Six fixed contacts per motor contactor, 6,000,000 a year, each lead 9 A from a screw terminal into a pole. Measured outward from the pole's centre and forward from its floor, the inner end lies on the floor and carries a welded tip (4 mm diameter, 0.8 mm thick) at 9.2 mm, pressed with 1.3 N; the contact slides in endwise through a wall from 14 to 15.5 mm, by a slot 6.2 x 1.3 mm with a notch for the tip, then rests at 5 mm height in a groove 7.3 mm wide from 19.9 to 26.4 mm. At 30.6 mm an M3.5 screw of 0.6 mm pitch clamps wires under an 8.7 x 7.2 mm washer, in a cell 9.9 mm wide that ends at 34.5 mm and whose cover, with a 9 mm opening, holds the contact down; hot arc gas must get from its front to a channel behind it near 23 mm, in air at 50 °C.

The terminal sits 5 mm in front of the pole's floor, so the strip needs a crank between them. I stamp it from 1.2 mm brass, which conducts well enough and takes bends and a drawn thread in one progressive die. It is silvered after the tip is welded on.

The outer flat is 9.7 x 7.4 mm. It backs the whole washer and leaves about 0.3 mm on each side for the cover to hold. The thread runs through a collar drawn 1.2 mm to the rear, so the screw has 2.4 / 0.6 = 4 turns instead of 2.

The shank is 7.2 mm wide to fit its groove, and would close the way for the gas. A 3.3 mm port lets it through. This is the tightest section: (7.2 − 3.3) × 1.2 = 4.7 mm², or 1.9 A/mm² at 9 A.

The crank stands at 17.8 mm, outside the wall. The tongue is 6 mm wide, passes the slot, and leaves 1 mm beside the tip.

The model, in OpenSCAD:

```openscad
// Power contact, with its tapped collar.
// Origin on the screw's axis, at the underside of the terminal flat; y outward, z forward.
// The pole's centre is at y = -30.6, and its floor at z = -5.
// FLOOR_Z and POWER_SEAT are counted from the panel behind the contactor.

$fn = 96;
eps = 0.01;

POWER_SCREW_Y = 30.6;
FLOOR_Z = [52.5, 54];
POWER_T = 1.2;
POWER_SEAT = 59;
POWER_TONGUE = 6;
POWER_TIP_Y = 9.2;
SHANK_W = 7.2;
SHANK_Y = 20;
PORT_D = 3.3;
PORT_Y = 23;
THREAD = 3.5;
COLLAR = 1.2;
FLAT_L = 7.4;
POWER_FLAT = 9.7;

POWER_REACH = POWER_SCREW_Y - POWER_TIP_Y + 2.7;
// each width, and where it ends
POWER_STEPS = [
    [POWER_FLAT, -FLAT_L / 2],
    [SHANK_W, SHANK_Y - POWER_SCREW_Y],
    [POWER_TONGUE, -POWER_REACH]
];
POWER_RISER = 12.8;
POWER_RISE = FLOOR_Z[1] - POWER_SEAT;
POWER_RADIUS = POWER_T - 0.2;  // inside of each bend
POWER_CORNER = 0.25;
GAS_PORT = [0, PORT_Y - POWER_SCREW_Y];

function arc(c, r, from, to, n = 24) =
    [for (i = [0:n]) let (a = from + (to - from) * i / n) c + r * [cos(a), sin(a)]];

// The terminal flat, shank and tongue seen from above.
module plan(steps, corner) {
    offset(r = -corner) offset(delta = corner)
        offset(r = corner) offset(delta = -corner)
            polygon([
                for (i = [0:len(steps) - 1])
                    let (start = i == 0 ? FLAT_L / 2 : steps[i - 1][1])
                        each [[steps[i][0] / 2, start], [steps[i][0] / 2, steps[i][1]]],
                for (i = [len(steps) - 1:-1:0])
                    let (start = i == 0 ? FLAT_L / 2 : steps[i - 1][1])
                        each [[-steps[i][0] / 2, steps[i][1]], [-steps[i][0] / 2, start]]
            ]);
}

// The cranked sheet from the side, with the underside of its flat on z = 0.
module section(t, radius, reach, riser, rise) {
    mid = radius + t / 2;
    upper = [-riser + mid, t / 2 - mid];
    lower = [-riser - mid, rise + t / 2 + mid];
    front = FLAT_L / 2 + eps;
    tip = -reach - eps;
    polygon(concat(
        [[front, t]],
        arc(upper, radius + t, 90, 180),
        arc(lower, radius, 0, -90),
        [[tip, rise + t], [tip, rise]],
        arc(lower, radius + t, -90, 0),
        arc(upper, radius, 180, 90),
        [[front, 0]]
    ));
}

// Sheet bent along a path, trimmed to its plan.
module strip(width = 20) {
    intersection() {
        rotate([90, 0, 90])
            linear_extrude(width, center = true)
                section(POWER_T, POWER_RADIUS, POWER_REACH, POWER_RISER, POWER_RISE);
        linear_extrude(80, center = true)
            plan(POWER_STEPS, POWER_CORNER);
    }
}

module hole(d) {
    translate([0, 0, -COLLAR - 1])
        cylinder(d = d, h = COLLAR + POWER_T + 2);
}

difference() {
    union() {
        strip();
        translate([0, 0, -COLLAR])
            cylinder(d = THREAD + POWER_T, h = COLLAR + POWER_T / 2);
    }
    hole(THREAD);
    translate(GAS_PORT) hole(PORT_D);
}
```
